A driven wheel's axle turns in two 7204 B angular contact bearings (20 × 47 × 14 mm), mounted back to back in a 47 mm bore. The inner rings are kept apart by a steel ring 10 mm long and 26 mm outside. The outer rings need their counterpart.

It must:
1. keep the bearings' factory preload, which a few microns of length difference would change;
2. slide into the 47 mm bore without forcing;
3. clear the inner ring's spacer, which rotates;
4. carry side thrust from the wheel, up to 450 N.

The bearings are sealed and the place is dry. Yearly need: 240.

Preload depends on the two spacers being equally long, more than on either being exactly 10 mm. So this ring is turned from C45, like its mate, and both are ground to length in one lot. Using the same steel also keeps them equal as the axle warms.

Outside it measures 46.8 mm, 0.2 mm under the bore, because the bearings locate themselves and the ring only has to space them. The 41 mm hole leaves 7.5 mm all round the rotating spacer.

With 0.5 mm chamfers on all edges, the end faces are still 1.9 mm wide, about 262 mm². The bearings' outer rings have 1 mm corners, so they touch only 1.5 mm of that width, about 205 mm². A thrust of 450 N presses there with 2.2 MPa, which is very little for steel. The chamfers keep burrs off the faces that set the preload.

The part in build123d (millimetres):

```python
"""Outer spacer. Ground in one lot with the spacers of the inner rings, so that the bearings keep their preload."""

from build123d import *

BEARING_D = 47
SPACER_L = 10
OUTER_SPACER_D = BEARING_D - 0.2
SHOULDER_D = 41
LEAD_IN = 0.5
LOW = (Align.CENTER, Align.CENTER, Align.MIN)
outer = OUTER_SPACER_D
inner = SHOULDER_D
length = SPACER_L

with BuildPart() as spacer:
    Cylinder(outer / 2, length, align=LOW)
    Hole(inner / 2)
    chamfer(spacer.edges().filter_by(GeomType.CIRCLE), LEAD_IN)

result = spacer.part
```
